- Carries 30 A continuously from a terminal on a raised shelf of a moulded base down to a spring contact jaw.
- Datum: terminal screw centre, on the shelf's top.
- Terminal: a wire lug or fuse clip, 11 mm wide, clamped by an M4 screw.
- The jaw stands on a floor 20 mm lower, centred 14 mm to one side. Its root is 9.4 mm wide and it is held by a 2.5 mm copper rivet. The floor has a recess for the rivet's lower head.
- The shelf's side is 6.7 mm from the datum at the top and 7.1 mm at the lower floor.
- Ribs on the lower floor leave 11.2 mm of width. At two of the four places, ribs on the shelf do the same.
- Keep free sections under 4 A/mm².
- Joints must stay low in resistance in damp air.
- 240,000 a year.

A single bent strip avoids any joint between the two levels. It is ETP copper, 1.2 x 11 mm, pierced, trimmed and bent in a progressive die, then tinned for the contact faces.

The full section is 13.2 mm², so 30 A is 2.3 A/mm². Beside the rivet hole, 10.1 mm² remains and the figure is 3.0. The 11 mm width sits between the ribs with 0.1 mm each side, which keeps strap and jaw square without a second screw.

The riser has to pass between the shelf and the jaw. The jaw's root starts 9.3 mm from the datum, so the riser lies from 7.9 to 9.1 mm and clears it by 0.2 mm. Both bends have an inside radius of one thickness.

The foot runs on to 18.3 mm and supports the jaw across nearly its whole root. Holes are 4.2 mm for the M4 screw and 2.6 mm for the rivet.

The model, in OpenSCAD:

```openscad
// Jaw strap. Leads from a lug or clip on the deck down to its jaw.

$fn = 96;

PLINTH = 23;
DECK = 43;
BLADE_OFF = 14;
STRIP = 0.8;
STRAP_T = 1.2;
STRIP_W = 11;
JAW_HALF = 4.3;
JAW_RIVET = 2.5;
SCREW_HOLE = 4.2;
LUG = 11;

riser = BLADE_OFF - JAW_HALF - (STRIP + STRAP_T) / 2 - 0.2;
foot = PLINTH - DECK + STRAP_T / 2;

function unit(v) = v / norm(v);
function left(d) = [-d.y, d.x];

// Arc around the bend at b, between a and c; r is on the middle line, off is the distance to its left.
function bend(a, b, c, r, off) =
    let (
        d0 = unit(b - a),
        d1 = unit(c - b),
        turn = atan2(cross(d0, d1), d0 * d1),
        k = sign(turn),
        centre = b - d0 * r * tan(abs(turn) / 2) + k * r * left(d0),
        heading = atan2(d0.y, d0.x),
        steps = ceil($fn * abs(turn) / 360)
    )
    [for (i = [0 : steps])
        let (h = heading + turn * i / steps)
        centre - (k * r - off) * left([cos(h), sin(h)])];

// One side of the strip, from end to end.
function edge(points, r, off) =
    let (n = len(points) - 1)
    concat(
        [points[0] + off * left(unit(points[1] - points[0]))],
        [for (i = [1 : n - 1])
            each bend(points[i - 1], points[i], points[i + 1], r, off)],
        [points[n] + off * left(unit(points[n] - points[n - 1]))]
    );

// Section of a strip bent along this middle line, with one inside radius.
module bent(points, t, radius) {
    one = edge(points, radius + t / 2, t / 2);
    other = edge(points, radius + t / 2, -t / 2);
    polygon(concat(one, [for (i = [len(other) - 1 : -1 : 0]) other[i]]));
}

module strap() {
    difference() {
        rotate([90, 0, 0])
            linear_extrude(height = STRIP_W, center = true)
                bent([[-LUG / 2, STRAP_T / 2], [riser, STRAP_T / 2], [riser, foot], [BLADE_OFF + JAW_HALF, foot]],
                     STRAP_T, STRAP_T);
        cylinder(h = 2 * DECK, r = SCREW_HOLE / 2, center = true);
        translate([BLADE_OFF, 0, 0])
            cylinder(h = 2 * DECK, r = JAW_RIVET / 2 + 0.05, center = true);
    }
}

strap();
```
